This line carries hydrazine from the bottom of a satellite's tank up to its valve block. Coordinates are from the tank's centre, z up.

- Outlet port: titanium, on the axis, with a 4.1 mm side socket at z = -177 facing +x; port radius there 9.5 mm.
- Valve inlet: compression fitting for 4 mm tube, tube end at (104, 150, 20), entering toward +x.
- Tank: 150 mm radius, blanket to 151.5 mm.
- Launcher ring and tube: inner radius 167 mm, everywhere below z = -13. The pipe stays inside.
- Deck slot, with the tank's mounting ring across part of it: clear for x 50 to 62, y 145 to 156, from z = -13 to 5.
- Heating tape brings the pipe to 6 mm diameter. A saddle on the tank can be made to suit the run.
- Flow 19 g/s at up to 22 bar.
- One a year.

The only way up is the gap between tank and launcher ring, so the riser is placed first, at (55, 150). That is 160 mm from the axis, and the wrapped pipe clears the ring by 4 mm.

From the port the pipe runs level to x = 72, slants up to the riser's foot at z = -120, rises through the deck slot, and turns into the valve. The slanting leg passes 178 mm from the tank's centre, which leaves room for an insulating saddle.

Grade 2 titanium suits hydrazine and welds to the port. The fitting sets 4 mm outside; a 1 mm wall resists the ferrule and leaves a 2 mm bore. At 19 g/s the loss is about 1 bar of the 22.

All three bends have a 10 mm centreline radius, so one former makes them.

The model, in FreeCAD:

```python
"""Feed pipe. Here z = 0 lies 505 below the tank's centre, on the tank's axis."""

import math

import FreeCAD as App
import Part
from FreeCAD import Vector

BASE_Z = 492
BASE_T = 18
FLOOR_Z = BASE_Z + BASE_T
TANK_R = 150
TANK_Z = 505
PORT_TAP = 27
PIPE_D = 4
PIPE_WALL = 1
PIPE_BEND = 10
RISER = (55, 150)  # between tank and launcher ring, so that the launcher's tube passes outside the pipe
VALVES_AT = (162, 162)
VALVE_BLOCK = (112, 44, 30)
INLET_H = 15
INLET = (VALVES_AT[0] - VALVE_BLOCK[0] / 2 - 2, RISER[1], FLOOR_Z + INLET_H)
PIPE_PATH = [(4, 0, TANK_Z - TANK_R - PORT_TAP), (72, 0, TANK_Z - TANK_R - PORT_TAP), (*RISER, 385), (*RISER, INLET[2]), INLET]
points = [Vector(*p) for p in PIPE_PATH]
outer = PIPE_D
inner = PIPE_D - 2 * PIPE_WALL

edges = []
start = points[0]
for before, corner, after in zip(points, points[1:], points[2:]):
    u = (before - corner).normalize()
    v = (after - corner).normalize()
    half = u.getAngle(v) / 2
    setback = PIPE_BEND / math.tan(half)
    bend_start = corner + u * setback
    bend_end = corner + v * setback
    bend_mid = corner + (u + v).normalize() * (PIPE_BEND / math.sin(half) - PIPE_BEND)
    edges.append(Part.LineSegment(start, bend_start).toShape())
    edges.append(Part.Arc(bend_start, bend_mid, bend_end).toShape())
    start = bend_end
edges.append(Part.LineSegment(start, points[-1]).toShape())
path = Part.Wire(edges)


def rod(diameter):
    profile = Part.Wire(Part.makeCircle(diameter / 2, points[0], points[1] - points[0]))
    return path.makePipeShell([profile], True, False)


result = rod(outer).cut(rod(inner))
Part.show(result)
```
